An indoor delivery robot charges through two metal contacts on its nose, 24 V and 6 A. This part carries both on the steel chassis plate and insulates them from it.

Measure heights from the plate's top and depths rearward from the contacts' backs. The contacts are 37 x 6 mm, centred 18 and 48 mm up. Each has two M3 threads in its back, 12 mm left and right of centre. On one side, a bought brass spacer, 4.5 mm outside and 20 mm long, leads the current back to a ring lug; it must be clamped metal to metal.

The plate has 4.5 mm holes 17 mm left and right of centre, 11.5 mm deep, reached only from below. A circuit board begins 25 mm behind the contacts.

The dock presses each contact with 20 N. If a joint runs hot, the part must not feed a flame. 1,000 a year.

A plain block does everything, so it is sawn from flat bar of flame-retardant ABS, milled to depth and drilled; no mould is needed for a shape this simple.

It is 19.7 ± 0.1 mm deep, milled on the back, and not 20 mm, the spacer's length: if a block is only 0.1 mm deeper than the spacer is long, the screw on that side clamps plastic, and the joint loosens and runs hot as the plastic creeps. At 19.7 mm, a spacer of 20 ± 0.1 mm always stands out by at least 0.1 mm, and contact, spacer and lug are clamped metal to metal. That side's holes are 4.7 mm, for the spacer; the other side's are 3.4 mm, for the bare M3 screws.

The block is 46 mm wide, which backs the whole contact, and 57 mm high, 6 mm above the upper one.

Two thread-forming 3.9 mm screws hold it from below. Docking tips it about its rear edge with 20 N x (18 + 48) mm = 1.3 N m. On an 8.2 mm lever the two screws share 161 N, little for 13 mm of thread in ABS. Their holes are 15 mm deep and end below the lower contact's holes.

CAD program (FreeCAD, mm):

```python
"""Contact block. The contacts lie against y = 0; a brass spacer leads from each through the block to its lug."""

import FreeCAD as App
import Part
from FreeCAD import Vector

CLEAR = {2: 2.4, 3: 3.4, 4: 4.5, 5: 5.5, 6: 6.6}  # clearance holes, ISO 273
PILOT = {2.9: 2.3, 3.9: 3.1}  # holes for thread-forming screws
CONTACT_Z = (109, 139)
CONTACT_Y = -241
CONTACT_PITCH = 24
CONTACT_SPACER_D = 4.5
CONTACT_BLOCK, BLOCK_PITCH, BLOCK_SCREW_Y = (46, 19.7, 57), 34, -229.5  # it carries both contacts on the chassis plate; 0.3 shallower than their spacers are long
CASTOR_H = 88
THICK = 3
CHASSIS_Z = CASTOR_H
CHASSIS_TOP = CHASSIS_Z + THICK
SIDES = (1, -1)

BLOCK_SCREWS = [(s * BLOCK_PITCH / 2, BLOCK_SCREW_Y) for s in SIDES]
BLOCK_PILOT = 15
BLOCK_PILOTS = [(x, y - CONTACT_Y) for x, y in BLOCK_SCREWS]
BLOCK_HOLES = [(d, [(s * CONTACT_PITCH / 2, z - CHASSIS_TOP) for z in CONTACT_Z]) for s, d in zip(SIDES, (CLEAR[3], CONTACT_SPACER_D + 0.2))]

block = Part.makeBox(*CONTACT_BLOCK, Vector(-CONTACT_BLOCK[0] / 2, 0, 0))
for d, places in BLOCK_HOLES:
    for x, z in places:
        block = block.cut(Part.makeCylinder(d / 2, CONTACT_BLOCK[1], Vector(x, 0, z), Vector(0, 1, 0)))
for x, y in BLOCK_PILOTS:
    block = block.cut(Part.makeCylinder(PILOT[3.9] / 2, BLOCK_PILOT, Vector(x, y, 0)))

result = block
Part.show(result)
```
